In the unloader of a pressure washer, a shutter closes the way back to the pump's inlet. When the gun shuts, it must snap open. This part is the seat under the shutter.

- It sits in a brass body, in a 15 mm bore 7 mm deep. Behind lies a shoulder with an 11 mm passage, through which a drift can reach.
- The shutter has a 90 degree cone, 11 mm across, and lifts 2 mm. It hangs on an 8 mm stem that leaves the chamber through a seal.
- Chamber pressure, up to 355 bar, acts on the shutter. The same pressure, taken from behind the outlet's check valve, which traps it when the pump unloads, acts on a 36.3 mm² piston area that pulls it open, against a spring of 815 N. It must open at 355 bar.
- Water passes at high speed each time it opens.
- 1,000 a year.

The opening pressure sets the bore. 815 N at 355 bar needs a net area of 23 mm², so chamber pressure must hold the shutter shut over 36.3 - 23 = 13.3 mm². Added to the stem's 50.3 mm² this gives 63.6 mm², a 9 mm seat. Being wider than the stem, it loses that closing force the moment the pump unloads, and the shutter snaps open.

Fast water cuts soft metal, so the seat is a separate ring of stainless steel 420. It is turned, hardened to 50 HRC and ground outside. The cone closes on the bore's plain edge, a narrow line that seals well.

The outside is 15.03 mm, a light press fit in the 15 mm bore, with a reduced leading end to start it. An O-ring in a 2 mm groove seals its outside; the press fit leaves no gap, so it needs no back-up ring. Pressure holds the ring against its shoulder.

The part in CadQuery (millimetres):

```python
"""Bypass seat."""

import cadquery as cq

BACKUP = 1.2  # a PTFE ring on the low side of each O-ring that faces a gap at full pressure
GLANDS = {1.5: (2, 2.4), 2: (2.6, 3.2)}  # an O-ring's cord: its groove's width, and depth on the diameter
BYPASS_SEAT = (9, 15, 7)  # bore, outside, length; wider than the stem, so that the piston snaps open as the pump unloads


def gland(d, z, cord, backup=BACKUP):
    """The groove under z for an O-ring that seals in a bore d: diameter, lower wall, width."""
    width, depth = GLANDS[cord]
    return (d - depth, z - width - backup, width + backup)


def turned(profile):
    """A solid of revolution from its outline (diameter, z), closed along the axis."""
    points = [(0, profile[0][1]), *profile, (0, profile[-1][1])]
    return cq.Workplane("XZ").polyline([(d / 2, z) for d, z in points]).close().revolve(360, (0, 0, 0), (0, 1, 0))


def groove(d, z, width):
    return cq.Workplane("XY", origin=(0, 0, z)).circle(d / 2 + 6).circle(d / 2).extrude(width)


SEAT_OUTSIDE = [(BYPASS_SEAT[1] - 0.6, -BYPASS_SEAT[2]), (BYPASS_SEAT[1] + 0.03, 0.8 - BYPASS_SEAT[2]), (BYPASS_SEAT[1] + 0.03, 0)]
SEAT_GLAND = gland(BYPASS_SEAT[1], -2.5, 1.5, 0)  # a press fit leaves no gap to back up

seat = (
    turned(SEAT_OUTSIDE)
    .cut(groove(*SEAT_GLAND))
    .faces(">Z")
    .workplane(origin=(0, 0, 0))
    .hole(BYPASS_SEAT[0])
)

result = seat
```
